Cable fittings with an M14 x 1.5 stud, 17 mm long, pass through the lids and sterns of a small boat, where the wall is 3 or 4 mm thick, and this nut secures them from inside. Their cables, up to 6.3 mm thick, often have a plug on the far end already, so the nut has to go on from the side of the cable. It is turned by hand in a cramped, damp hull and only has to press an O-ring or a flat rubber washer; 4,800 are used each year.

A closed nut would have to be threaded over the plug, so this one is open on one side. The gap is 7 mm at one face and narrows with draft to 6.6 at the other, which still passes a 6.3 mm cable. The nut is slipped over the cable and then run up the stud.

Opening the ring weakens it, but the load is only a rubber seal's. The height of 12 mm gives fingers something to hold, and puts eight turns of thread round the stud. With a 3 or 4 mm wall, a 17 mm stud reaches right through it.

The outside is a hexagon 20 mm across flats, with 2 mm radii at its corners for the fingers; it leaves about 3 mm of wall at the flats. Injection moulded PBT-GF30 doesn't corrode against a metal stud in damp air, and is stiff enough that the open ring doesn't spread at hand torque.

The model, in CadQuery:

```python
"""Large C-nut."""

import math
import cadquery as cq

DRAFT = 1
C_NUT_T = 12  # tightened by hand


def tan(degrees):
    return math.tan(math.radians(degrees))


thread = 14
af = 20
gap = 7
flutes = 6


def grip(z):
    """The rounded outline of the nut at height z."""
    r = (af / 2 - z * tan(DRAFT)) / math.cos(math.pi / flutes)
    angles = [math.pi * (2 * i + 1) / flutes for i in range(flutes)]
    points = [(r * math.cos(a), r * math.sin(a)) for a in angles]
    outline = cq.Sketch().polygon(points + points[:1]).vertices().fillet(2)
    return outline.moved(cq.Location(cq.Vector(0, 0, z)))


nut = cq.Workplane("XY").placeSketch(grip(0), grip(C_NUT_T)).loft(ruled=True)

slot = (
    cq.Workplane("XY", origin=(0, 0, C_NUT_T))
    .center(af / 2, 0)
    .rect(af, gap)
    .extrude(-C_NUT_T, taper=DRAFT)
)
hole = cq.Workplane("XY").circle(thread / 2).extrude(C_NUT_T)

result = nut.cut(slot).cut(hole)
```
